A 140 mm meat cylinder tips backwards on a pivot 407 mm below this part, one on each side, 6,000 a year, which must stop it upright against a fixed pin and let it go again. From the cylinder's axis, at the pin's height: the pin's head is 16 mm across and reaches from 71 to 81 mm outward, where a flat upright begins, and a spring clip that grips the head needs a flat face 29 mm behind the pin, square to the swing, with a 3.2 mm rivet 71.2 mm out. The filled cylinder weighs about 11 kg and is pushed home by hand, and everything is washed daily.

Light loads and a weld to a thin stainless wall call for folded sheet: 2 mm 304, laser cut. The part is a channel 36 mm high, whose two legs stand on the cylinder and whose web runs 0.8 mm from the upright.

A slot, open to the front, lets the pin's head in. Its closed end lies 8 mm behind the pin's centre, so it meets the head exactly when the cylinder is upright. As the cylinder tips, the head drops in the slot: 26² / (2 × 407) = 0.8 mm at the front lip. A slot 21 mm high leaves 2.5 mm below the head at rest, and so about 1.6 mm there.

The rear leg gives the clip its flat face and has a 3.3 mm rivet hole. The slot is centred on the pin, so the bracket is the same above and below, and one part turned over serves both sides.

CAD program (CadQuery, mm):

```python
"""Latch bracket."""

from math import sqrt
import cadquery as cq

HALF = 81
PIN_HEAD = 16
CYL_D = 140
BRACKET_Y = 25
BRACKET_H = 36
BRACKET_X = HALF - 0.8
LATCH_T, LATCH_SLOT, LATCH_REAR = 2, PIN_HEAD + 5, 30  # on its arc the pin clears the slot's lower lip by 1.6
RIVET_HOLE = 3.3
RIVET_X = 71.2


def bracket(t, front, rear, bottom, top):
    """Channel whose legs stand on the cylinder; the origin is on the cylinder's axis, level with the pin."""
    front_heel, rear_heel = [sqrt((CYL_D / 2) ** 2 - (abs(y) - t / 2) ** 2) for y in (front, rear)]
    bend_x = BRACKET_X - 2 * t
    return (
        cq.Workplane("XY", origin=(0, 0, bottom))
        .moveTo(front_heel, front - t / 2)
        .lineTo(bend_x, front - t / 2)
        .tangentArcPoint((BRACKET_X, front + 1.5 * t), relative=False)
        .lineTo(BRACKET_X, rear - 1.5 * t)
        .tangentArcPoint((bend_x, rear + t / 2), relative=False)
        .lineTo(rear_heel, rear + t / 2)
        .lineTo(rear_heel, rear - t / 2)
        .lineTo(bend_x, rear - t / 2)
        .tangentArcPoint((BRACKET_X - t, rear - 1.5 * t), relative=False)
        .lineTo(BRACKET_X - t, front + 1.5 * t)
        .tangentArcPoint((bend_x, front + t / 2), relative=False)
        .lineTo(front_heel, front + t / 2)
        .close()
        .extrude(top - bottom)
    )


# its end stops the cylinder upright
slot = (
    cq.Workplane("YZ")
    .center((PIN_HEAD / 2 - 2 * BRACKET_Y) / 2, 0)
    .rect(PIN_HEAD / 2 + 2 * BRACKET_Y, LATCH_SLOT)
    .extrude(HALF)
    .edges("|X")
    .fillet(6)
)

rivet_hole = (
    cq.Workplane("XZ", origin=(RIVET_X, LATCH_REAR, 0))
    .circle(RIVET_HOLE / 2)
    .extrude(LATCH_T, both=True)
)

latch = (
    bracket(LATCH_T, -BRACKET_Y, LATCH_REAR, -BRACKET_H / 2, BRACKET_H / 2)
    .cut(slot)
    .cut(rivet_hole)
)

result = latch
```
